Four legs hold a 2 kg camera drone above the ground, in two upright hoops of two legs that meet at the craft's middle. Measured out from that middle and up from the floor, each leg holds an 8 mm skid tube at 149 and 7 mm, with a level 2.5 mm cross-hole in it; carries an 8 mm payload bar at 25 and 182 mm, with a 2.3 mm hole in its lower wall; and bears on a plate's underside at 196.4 mm, round a 3.4 mm hole 44 mm out. The space inside the hoop belongs to a camera, a landing on one skid's end puts 183 N upwards on a leg, and 16,000 are needed a year.

At 16,000 a year a mould pays, and it pays best if one shape serves all four places. So each leg ends in a half-thickness lap, 4 mm thick, that mates with the same leg turned round. Over the 36 mm lap, a 5.9 mm peg on each leg stands in the other's 6 mm hole and takes the bending; two M3 screws hold the lap shut.

The material is PA6-GF30. The leg curves outwards to leave the camera its space. Its section is 8 mm wide, with 2.2 mm flanges, a 2.4 mm web and cross ribs. Near the head, stress is about 183 x 82 / 216 = 70 MPa.

The skid's eye is 12 mm long, moulded with an 8.1 mm bore and cross-drilled for a spring pin. The bar's hole has a pilot for a screw from below. A 9 mm boss with a threaded insert bears on the plate.

The part in CadQuery (millimetres):

```python
"""Leg."""

import math
import cadquery as cq

DRAFT = 1
DECK_Z = 198  # upper face of the lower plate
PLATE_T = 1.6
RIB_W = 2
SKID_X = 149
SKID_Z = 7
TUBE_OD = 8
EYE_BORE = 8.1
EYE_D = 14
EYE_L = 12
SKID_PIN_D = 2.5
RAIL_SCREW_PILOT = 1.8
LEG_SCREW_X, LEG_BOSS_D, LEG_BOSS_H = 44, 9, 11  # boss and insert bear on the plate, round a hole of their own
LEG_TOP, LEG_HEAD_Z = DECK_Z - PLATE_T, 172
LEG_OUTER, LEG_INNER = [(153, SKID_Z), (140, 90), (42, LEG_TOP)], [(145, SKID_Z), (130, 86), (55, LEG_HEAD_Z)]
LEG_ARC_CENTRE, LEG_ARC_R = (-43, 15.5), 192
LEG_T, LEG_WEB, LEG_FLANGE, LEG_RIB_ANGLES = 8, 2.4, 2.2, (11, 22, 33, 44, 55)  # section
LAP_HALF = 18
LAP_SCREW_X = 12
LAP_SCREW_Z = 190
LAP_PEG_D, LAP_PEG_HOLE, LAP_PEG_Z = 5.9, 6, 179  # each leg's peg stands in the other's hole and carries the hoop's moment
RAIL_X = 25
RAIL_Z = 182
M3_CLEAR = 3.4


def insert_hole(d, depth):
    """The hole for a heat-set insert of thread d, with room under it for the screw's tip."""
    tip = cq.Workplane("ZX").circle((d + 0.4) / 2).extrude(-(depth + 2))
    return cq.Workplane("ZX").circle((d + 1) / 2).extrude(-depth).union(tip)


def leg_outline():
    outline = (
        cq.Workplane()
        .moveTo(*LEG_OUTER[0])
        .threePointArc(*LEG_OUTER[1:])
        .lineTo(-LAP_HALF, LEG_TOP)
        .lineTo(-LAP_HALF, LEG_HEAD_Z)
        .lineTo(*LEG_INNER[-1])
        .threePointArc(LEG_INNER[1], LEG_INNER[0])
        .close()
    )
    corner = outline.vertices(cq.selectors.NearestToPointSelector((*LEG_INNER[-1], 0)))
    return outline.val().fillet2D(40, corner.vals())


def leg_pockets():
    """The drafted pockets on one side of the web."""
    ribs = [
        cq.Location((*LEG_ARC_CENTRE, 0), (0, 0, 1), a) * cq.Location((LEG_ARC_R, 0, 0))
        for a in LEG_RIB_ANGLES
    ]
    pockets = (
        cq.Sketch()
        .face(leg_outline().offset2D(-LEG_FLANGE, "intersection")[0])
        .push([(LAP_HALF + LEG_FLANGE - 30, LEG_TOP)])
        .rect(60, 60, mode="s")
        .push([(LEG_SCREW_X, LEG_TOP)])
        .rect(LEG_BOSS_D + 0.4, 2 * LEG_BOSS_H + 0.4, mode="s")
        .rect(RIB_W, 2 * (LEG_TOP - LEG_HEAD_Z), mode="s")
        .push([(RAIL_X, RAIL_Z)])
        .circle(TUBE_OD / 2 + LEG_FLANGE, mode="s")
        .push([(RAIL_X, RAIL_Z - 15)])
        .rect(4.5, 30, mode="s")
        .push([(SKID_X, SKID_Z)])
        .rect(2 * EYE_D, EYE_D + 2, mode="s")
        .push(ribs)
        .rect(30, RIB_W, mode="s")
        .clean()
        .reset()
    )
    inset = (LEG_T - LEG_WEB) / 2 * math.tan(math.radians(DRAFT))
    solids = []
    for face in pockets.faces().vals():
        rim = face.outerWire()
        floor = rim.offset2D(-inset, "intersection")[0]
        solids.append(
            cq.Solid.makeLoft(
                [
                    rim.moved(cq.Location((0, 0, LEG_T / 2))),
                    floor.moved(cq.Location((0, 0, LEG_WEB / 2))),
                ]
            )
        )
    return cq.Compound.makeCompound(solids)


def leg_moulding():
    """A quarter of the gear: two legs lap at their heads into a hoop. It lies flat, with its height along Y."""
    leg = (
        cq.Workplane()
        .add(leg_outline())
        .toPending()
        .extrude(LEG_T / 2, taper=DRAFT)
        .cut(leg_pockets())
        .edges()
        .filter(lambda e: abs(e.Center().z - LEG_WEB / 2) < 1e-3)
        .fillet(0.6)
    )
    eye = cq.Solid.makeCone(EYE_D / 2 - 0.1, EYE_D / 2 - 0.3, EYE_L / 2, cq.Vector(SKID_X, SKID_Z, 0))
    leg = leg.union(cq.Workplane(obj=eye)).mirror("XY", union=True)

    spread = 2 * LEG_T * math.tan(math.radians(DRAFT))
    lap = (
        cq.Workplane(origin=(-1, RAIL_Z, 0))
        .rect(2 * LAP_HALF + 2.4, 40)
        .workplane(offset=LEG_T)
        .rect(2 * LAP_HALF + 2.4 + spread, 40 + spread)
        .loft()
    )
    through = cq.Workplane(origin=(0, 0, -EYE_L / 2))
    bores = (
        through.pushPoints([(SKID_X, SKID_Z), (RAIL_X, RAIL_Z)])
        .circle(EYE_BORE / 2)
        .extrude(EYE_L)
    )
    leg = (
        leg.cut(lap)
        .cut(bores)
        .edges("%CIRCLE")
        .filter(lambda e: abs(e.radius() - EYE_BORE / 2) < 1e-3)
        .chamfer(0.5)
    )

    screws = (
        cq.Workplane(origin=(0, 0, -EYE_L / 2))
        .pushPoints([(LAP_SCREW_X, LAP_SCREW_Z), (-LAP_SCREW_X, LAP_SCREW_Z)])
        .circle(M3_CLEAR / 2)
        .extrude(EYE_L)
    )
    peg_hole = (
        cq.Workplane(origin=(-LAP_SCREW_X, LAP_PEG_Z, -EYE_L / 2))
        .circle(LAP_PEG_HOLE / 2)
        .extrude(EYE_L)
    )
    peg = (
        cq.Workplane(origin=(LAP_SCREW_X, LAP_PEG_Z, 0))
        .circle(LAP_PEG_D / 2)
        .extrude(LEG_T / 2 - 0.5)
        .faces(">Z")
        .chamfer(0.5)
    )
    boss = cq.Workplane("ZX", origin=(LEG_SCREW_X, LEG_TOP, 0)).circle(LEG_BOSS_D / 2).extrude(-LEG_BOSS_H)
    return (
        leg.cut(screws)
        .cut(peg_hole)
        .union(peg)
        .union(boss)
        .cut(insert_hole(3, 6).translate((LEG_SCREW_X, LEG_TOP, 0)))
    )


skid_pin = (
    cq.Workplane("ZY", origin=(SKID_X + EYE_D / 2, SKID_Z, 0))
    .circle(SKID_PIN_D / 2)
    .extrude(EYE_D)
)
rail_screw = (
    cq.Workplane("ZX", origin=(RAIL_X, RAIL_Z, 0))
    .circle(RAIL_SCREW_PILOT / 2)
    .extrude(-(RAIL_Z - LEG_HEAD_Z + 1))
)

result = leg_moulding().cut(skid_pin).cut(rail_screw)
```
